This piece joins a crawler's driven axle to its inner wheel, and carries a second wheel outside that one. Start from the axle sprocket's outer face, outward positive.

- Axle: 20 mm, with a 6 mm parallel key that reaches to 33. A circlip on the axle sits at 72 and must hold the hub.
- Chain guard: ends at 3.5; its hole is 42.
- Wheel: rests on a face at 54. Rim centre hole 46.3, four M8 x 16 bolts on a 71 circle, rim 4 thick there, 96 clear inside the rim.
- Outer wheel's adapter: butts at 72, driven by two 6 mm dowels, 18 from the axis and square to the key; they are 30 long and stand 18 proud.

Peak torque is 50 N m, and either wheel may take it all. One wheel may carry the whole 60 kg. Sewer water; the wheels come off often. 160 a year.

The hub must run true, come off after months in sewage, and pass torque two ways. I turn it from stainless 303, with bore, wheel face and pilot in one set-up, so that the wheel doesn't wobble.

It fills the 72 between sprocket and circlip. The inner barrel is 38 and clears the guard's hole by 2 all round. The flange is 88 across, to fit inside the rim, and 12 thick, which gives the M8 bolts all the thread they reach. Beyond it a pilot of 46 centres the rim.

The key bears 50 / 0.010 = 5 kN on about 30 x 2.5 mm, or 67 MPa. The keyway is broached right through. An M6 set screw presses on the key and takes out the rattle.

The dowels sit 12 deep in reamed holes. If the outer wheel takes all the torque, each carries 50 / 0.036 = 1.4 kN, 49 MPa in shear. The wall outside them is 2 mm.

The part in build123d (millimetres):

```python
"""Hub."""

import math
from build123d import *

RIM_T = 2
WHEEL_PCD, WHEEL_PILOT = 71, 46  # four M8 bolts, the rim maker's pattern
INNER_Y = 160
HUB_Y = 104
ADAPTER_Y = 176
FLANGE_D, FLANGE_T = 88, 12
DRIVE_PIN_R = 18
DRIVE_PIN_DEPTH = 12
HUB_SCREW_AT = 20
PRESS = 0.02  # off a reamed hole that grips a dowel
KEY_W, KEYWAY_TO = 6, 12.8  # DIN 6885 in a bore of 20
DOWN = (Align.CENTER, Align.CENTER, Align.MAX)


def polar(r, angle):
    return r * math.cos(math.radians(angle)), r * math.sin(math.radians(angle))


def bolt_circle(pcd, count=4, start=45):
    return [polar(pcd / 2, start + k * 360 / count) for k in range(count)]


def broken(corners):
    """(r, z) points of a turned section from its corners (diameter, z) or (diameter, z, chamfer)."""
    plain, points = [(c[0] / 2, c[1]) for c in corners], []
    for k, corner in enumerate(corners):
        if len(corner) < 3:
            points.append(plain[k])
            continue
        for other in (plain[k - 1], plain[(k + 1) % len(plain)]):
            share = corner[2] / math.dist(plain[k], other)
            points.append(tuple(a + (b - a) * share for a, b in zip(plain[k], other)))
    return points


def half_section(corners):
    with BuildSketch(Plane.XZ) as section:
        Polygon(*broken(corners), align=None)
    return section.sketch


def facing(point, way, across=None):
    """A place whose z points along way."""
    return Location(Plane(origin=point, z_dir=way, x_dir=across))


def on_top(points, z):
    return [Location((x, y, z)) for x, y in points]


def hole(d, depth):
    Cylinder(d / 2, depth, align=DOWN, mode=Mode.SUBTRACT)


def drilled(d, depth):
    """A blind hole that ends in the drill's point."""
    hole(d, depth)
    with Locations((0, 0, -depth)):
        Cone(0, d / 2, 0.3 * d, align=DOWN, mode=Mode.SUBTRACT)


HUB_L, HUB_FLANGE_AT = ADAPTER_Y - HUB_Y, INNER_Y - RIM_T - HUB_Y
HUB = [(20, 0, 0.6), (38, 0, 0.6), (38, HUB_FLANGE_AT - FLANGE_T), (FLANGE_D, HUB_FLANGE_AT - FLANGE_T, 0.8), (FLANGE_D, HUB_FLANGE_AT, 0.8),
       (WHEEL_PILOT, HUB_FLANGE_AT), (WHEEL_PILOT, HUB_L, 1), (20, HUB_L, 0.6)]
DRIVE_PINS = [(0, -DRIVE_PIN_R), (0, DRIVE_PIN_R)]

with BuildPart() as hub:
    revolve(half_section(HUB), Axis.Z)
    with BuildSketch():
        with Locations((KEYWAY_TO / 2, 0)):
            Rectangle(KEYWAY_TO, KEY_W)
    extrude(amount=HUB_L, mode=Mode.SUBTRACT)
    with Locations(*on_top(bolt_circle(WHEEL_PCD, start=0), HUB_FLANGE_AT)):
        hole(8, FLANGE_T)  # M8
    with Locations(*on_top(DRIVE_PINS, HUB_L)):
        drilled(6 - PRESS, DRIVE_PIN_DEPTH + 0.5)  # dowels, reamed
    with Locations(facing((19, 0, HUB_SCREW_AT), (1, 0, 0))):
        hole(6, 8)  # M6 set screw on the key

result = hub.part
```
